- Keeps dust out of a slide's screw chamber where the push rod leaves the front cover.
- Rod: ground stainless steel, 17 mm, 1 m/s, 100 mm strokes, 10,000 km in all.
- Datum: the cover's front face. The seat is 22.6 mm in diameter, with a groove of 24 mm from 1.2 to 3.2 mm deep. Its mouth has a 0.3 mm chamfer, 23.2 mm across at the face.
- A bush flange forms the floor at 3.2 mm.
- Nothing may stand out of the cover, as a plate comes close to it.
- It must go in from the front by hand and be replaceable.
- Dry indoor dust, some grease from inside, 0 to 60 °C.
- 3,000 a year.

Long dry running on a ground rod calls for a tough, elastic material. TPU resists wear better than common rubbers, and it moulds in one shot.

The heel is 24.4 mm across for the 24 mm groove, so it seals there by its own squeeze. It is 1.8 mm long, which leaves 0.2 mm of end play. Its back edge is bevelled by 0.8 mm, down to 22.8 mm, so it enters the 23.2 mm chamfer and springs through the 22.6 mm seat.

The lip leans outward and measures 16.4 mm free, 0.6 mm under the rod. It touches only at its tip and pushes dust away on the return stroke. An open groove 1.6 mm deep round the lip lets it flex without the heel.

The whole ring is 3 mm thick and ends 0.2 mm below the cover's face. The mould parts at the heel and, inside, at the lip's front edge, where the bore is narrowest. The core from the back forms the edge that wipes, 0.3 mm behind that line. Flash on the front edge would reach the rod, so it must be trimmed off.

CAD program (build123d, mm):

```python
"""Wiper. Origin: the back, on the flange of the bush; the heel sits in the cover's groove and the lip leans outward."""

from build123d import *

RAMP = 0.8  # bevel on the heel's back edge
ROD_D = 17
SLIP = 0.25  # room round the wiper's neck, on the diameter
WIPER_SEAT_D, WIPER_T, WIPER_PLAY = 22.6, 3, 0.2
WIPER_GROOVE_D, WIPER_GROOVE_W = 24, 2
HEEL_GRIP, LIP_GRIP = 0.4, 0.6  # on the diameter, in the groove and on the rod


def outline(corners, plane=Plane.XY):
    """A face through (x, y) or (x, y, radius) corners."""
    with BuildSketch(plane, mode=Mode.PRIVATE) as sketch:
        with BuildLine():
            Polyline([tuple(c[:2]) for c in corners], close=True)
        make_face()
        for c in corners:
            if len(c) > 2:
                fillet(sketch.vertices().sort_by_distance((c[0], c[1], 0))[0], c[2])
    return sketch.sketch


def half_section(profile):
    """The (radius, z) section of a round piece, to revolve about Z."""
    return outline(profile, Plane.XZ)


heel, neck, rod, lip = (WIPER_GROOVE_D + HEEL_GRIP) / 2, (WIPER_SEAT_D - SLIP) / 2, ROD_D / 2, (ROD_D - LIP_GRIP) / 2
shoulder = WIPER_PLAY - WIPER_GROOVE_W
with BuildPart() as wiper:
    revolve(half_section([
        (rod + 0.6, 0), (heel - RAMP, 0), (heel, -RAMP), (heel, shoulder), (neck, shoulder), (neck, -WIPER_T), (neck - 0.9, -WIPER_T),
        (neck - 1.1, -1.4), (rod + 1, -1.4), (rod + 0.3, -WIPER_T), (lip, -WIPER_T), (lip, 0.3 - WIPER_T)]), Axis.Z)

result = wiper.part
```
